Please design the pin for a drone's arm hinge. Two are used in each hinge, one from above and one from below, because wires run between them.

Measured from the arm's centre line outwards:
- Wires fill the space up to 3.2 mm.
- A bronze bush with a 6.03 mm bore reaches from 3.3 to 7.5 mm. It turns with the arm.
- The fixed fork starts at 7.55 mm and has a reamed 8.97 mm hole. Its outside is a 24.94 mm cylinder about the centre line, and a locking collar with a 25 mm bore slides over it.

A hard landing puts up to 1,380 N across the pin, at 5.55 mm. The arm turns by hand through 90°. The pin must come out for service, and only its outer end can be reached. It sees damp and dust. We need 480 a year.

The pin may not cross the wires, so it is a stub held only in the fork. Its 9 mm head is pressed into the 8.97 mm hole. I hold the head to +0/-0.01 mm, so that it is tight every time.

The 6 mm journal ends at 3.3 mm, just clear of the wires. The step lies at 7.55 mm, flush with the fork's inner face, and leaves 0.05 mm to the bush, which keeps the head from being pressed in too far. The head ends at 11.5 mm, below the fork's round surface, so the collar slides over it.

A landing bends the journal at the step: 1,380 N x 2 mm / 19.9 mm³ = 139 MPa, with the 3 mm hole allowed for. Stainless 303 carries that, resists damp and turns well.

The hole is an M3 thread right through. A screw in it draws the pin out from outside. It may be turned in no more than 8 mm: the pin is 8.2 mm long, and the wires lie 0.1 mm beyond its end. Journal and head are turned in one chucking, which keeps them in line.

The model, in OpenSCAD:

```openscad
// Hinge pin. Its head is pressed into the fork until the step is flush with the fork's inner face, 0.05 short of the bush, and the collar covers it. The thread is for drawing it out.

$fn = 96;

EDGE = 0.3;
FORK_GAP = 15.1;
PIN_D = 6;
PIN_TIP = 3.3;
PIN_HEAD_D = 9;
PIN_TOP = 11.5;

// Revolves a profile of [diameter, place along the axis].
module turned(profile) {
    rotate_extrude()
        polygon([for (p = profile) [p[0] / 2, p[1]]]);
}

shoulder = FORK_GAP / 2;

turned([
    [3, PIN_TIP],
    [PIN_D - 2 * EDGE, PIN_TIP],
    [PIN_D, PIN_TIP + EDGE],
    [PIN_D, shoulder],
    [PIN_HEAD_D - 2 * EDGE, shoulder],
    [PIN_HEAD_D, shoulder + EDGE],
    [PIN_HEAD_D, PIN_TOP],
    [3, PIN_TOP]
]);
```
